The sheet-metal front of a bin port has a service opening, 300 mm wide and 250 mm high. A fitter reaches through it, a few times in the machine's life, to hold nuts inside. Design the cover.

From the opening's middle, the front has four 3.3 mm pilot holes for 4.2 mm tapping screws, at ±163 mm across and ±138 mm up. The surface around them is flat and painted red.

The cover carries no load beyond a knock from a dropped item or an elbow. It must keep hands and fallen goods away from a turning carousel behind it, and leave no sharp corner. The hall is dry. Make 150 a year.

With so few openings in its life, the cover needs no hinge or latch. A flat plate under four screws is the cheapest guard, and it can't be opened without a tool.

It is laser-cut from 2 mm DC01 sheet and powder-coated red like the front. At 350 x 300 mm it laps the opening by 25 mm on every side, so no finger gets past the edge.

The screw holes lie 12 mm inside the edge and 13 mm outside the opening, about the middle of the lap. They are 4.8 mm, which gives a 4.2 mm screw some room for the scatter between two separately cut sheets. The corners have a radius of 8 mm. No bend is needed, because the screws pull the plate flat against the front.

The part in build123d (millimetres):

```python
"""Port door."""

from build123d import *

X = Vector(1, 0, 0)
Y = Vector(0, 1, 0)
PORT_Y = (1300, 2360)
PORT_SHEET = 2


def plane(at, way):
    """The plane through a point that faces one way."""
    return Plane(Vector(at), x_dir=Y if abs(way.X) > 0.9 else X, z_dir=way)


def grid(at, way, wide, high):
    """The four corners of a rectangle."""
    return [plane(at, way).from_local_coords((u * wide / 2, v * high / 2)) for u in (-1, 1) for v in (-1, 1)]


def seen_on(face, points):
    """Points as (x, y) of a plane."""
    return [(round((q := face.to_local_coords(Vector(p))).X, 3), round(q.Y, 3)) for p in points]


TAPPING_CLEAR = 4.8
PORT_DOOR, PORT_DOOR_AT = (350, 300), Plane((820, PORT_Y[0], 790), x_dir=X, z_dir=-Y)
PORT_DOOR_SCREWS = grid(PORT_DOOR_AT.origin, -Y, PORT_DOOR[0] - 24, PORT_DOOR[1] - 24)
outline = RectangleRounded(*PORT_DOOR, 8)
thick = PORT_SHEET
holes = [(TAPPING_CLEAR, seen_on(PORT_DOOR_AT, PORT_DOOR_SCREWS))]

with BuildPart() as part:
    with BuildSketch():
        add(outline)
        for d, spots in holes:
            with Locations(*spots):
                Circle(d / 2, mode=Mode.SUBTRACT)
    extrude(amount=thick)

result = part.part
```
